Water for a hollow shaft arrives from the side and must turn into a thin standing tube on the shaft's axis.

- Union body: port Rp 3/8 on the axis, thread 11 mm deep. Return water stands in the same port, round the tube, and must stay separate from the supply.
- Tube: 8 mm outside, 5 mm bore, about 430 mm long, with a thread M8 x 0.75, 10 mm long. This part alone fixes it, in line with the port; a plastic guide near its far end steadies it in the shaft's bore.
- Supply: a male R 3/8 fitting at right angles to the axis, screwed in 8.5 mm.
- Room: 50 mm beyond the port's face.
- Inhibited water, 6 bar; proof pressure 10 bar.
- It is screwed in with a spanner and thread tape.
- 200 a year.

A right-angled body with a slim shank would turn much of a bar into chips, so it is investment-cast in brass; 200 a year pays for a wax tool. The casting is solid and its passages are drilled.

The shank ends in a taper R 3/8 thread, 11 mm long. Inside that same end sits the M8 x 0.75 thread for the tube, 10 mm deep, so supply water stays within and return water outside. A parallel thread does not seal by itself, so the tube is screwed in with anaerobic thread sealant, which also locks it. Some 3 mm of wall remains between the two threads.

Above it the shank is 15 mm thick. The side barrel is 22.5 mm across, its face 19.5 mm from the axis, with an Rp 3/8 thread 11 mm deep and an 8 mm passage. Its wall over the thread is 2.9 mm: at 10 bar about 3 N/mm², so tightening the taper thread is the harder load. Two flat pads, 20 mm apart, take the spanner. A small boss stands on the shank opposite the port.

The model, in build123d:

```python
"""Elbow."""

from math import dist
from build123d import *

R_1_8, R_3_8, R_1_2 = (9.73, 0.907), (16.66, 1.337), (20.96, 1.814)  # pipe threads, ISO 7-1: taper R in parallel Rp
SCREWED_IN, WRENCHED = {R_1_8: 6, R_3_8: 8.5, R_1_2: 10.5}, 1.5  # in all, and of that past hand-tight
TUBE_THREAD = (8, 0.75)
ELBOW_SHANK = 28.5
SHANK_D = 15
ELBOW_THREAD_L = 12
ELBOW_D = 22.5
ELBOW_FACE = 19.5
ELBOW_TAP = 11
TUBE_TAP = 10
ELBOW_HOLE_D = 8


def corners(profile):
    """The profile's points, with its chamfers cut."""
    points = []
    for k, (d, z, *cut) in enumerate(profile):
        if not cut:
            points.append((d, z))
            continue
        for d1, z1, *_ in (profile[k - 1], profile[(k + 1) % len(profile)]):
            share = cut[0] / dist((d / 2, z), (d1 / 2, z1))
            points.append((d + (d1 - d) * share, z + (z1 - z) * share))
    return points


def section(profile):
    with BuildSketch(Plane.XZ, mode=Mode.PRIVATE) as half:
        Polygon(*[(d / 2, z) for d, z in corners(profile)], align=None)
    return half.sketch


def radial(angle, r, z):
    """A place on the side, its Z pointing outward."""
    return Rot(0, 0, angle) * Pos(r, 0, z) * Rot(0, 90, 0)


def hole(d, depth):
    Cylinder(d / 2, depth, align=(Align.CENTER, Align.CENTER, Align.MAX), mode=Mode.SUBTRACT)


def tap_drill(thread):
    return {R_1_8: 8.8, R_3_8: 15.25, R_1_2: 19}.get(thread, round(thread[0] - thread[1], 2))


def tap_room(thread):
    """Drilled depth under a blind thread."""
    return min(2.5 * thread[1], 3)


def taper(thread, z):
    """Major diameter of a male pipe thread, z from its small end."""
    return thread[0] + (z - SCREWED_IN[thread] + WRENCHED) / 16


def tapped(thread, depth):
    hole(thread[0], depth)
    hole(tap_drill(thread), depth + tap_room(thread))


def elbow_casting(stock=0):
    """The elbow's outside, about the crossing of its two passages; stock lies on the thread and both ends."""
    small, large = (taper(R_3_8, z) + 2 * stock for z in (0, ELBOW_THREAD_L))
    thread_end = ELBOW_THREAD_L - ELBOW_SHANK
    with BuildPart() as elbow:
        shank = section([(0, -ELBOW_SHANK - stock), (small, -ELBOW_SHANK - stock, 1), (large, thread_end), (SHANK_D, thread_end + 0.8),
                         (SHANK_D, 9), (0, 9)]).face()
        revolve(shank.fillet_2d(6, [shank.vertices().sort_by_distance((SHANK_D / 2, 0, 9))[0]]))
        barrel = section([(0, -2), (12, -2), (ELBOW_D, 5.5), (ELBOW_D, ELBOW_FACE + stock), (0, ELBOW_FACE + stock)])
        revolve(barrel.rotate(Axis.Y, 90), Axis.X)
        with BuildSketch(Plane.XZ):  # spanner pads
            RectangleRounded(10, 10, 1)
        extrude(amount=10, both=True)
        with BuildSketch(radial(180, 0, -11)):  # boss on the shank
            Circle(4.5)
        extrude(amount=11.5)
        fillet(elbow.faces().sort_by(Axis.X)[0].edges(), 2)
    return elbow.part


with BuildPart() as elbow:
    add(elbow_casting())
    with Locations(radial(0, ELBOW_FACE, 0)):
        tapped(R_3_8, ELBOW_TAP)
        hole(ELBOW_HOLE_D, ELBOW_FACE + 1)
    with Locations(Pos(0, 0, -ELBOW_SHANK) * Rot(180, 0, 0)):
        hole(TUBE_THREAD[0], TUBE_TAP)
        hole(tap_drill(TUBE_THREAD), ELBOW_SHANK)

result = elbow.part
```
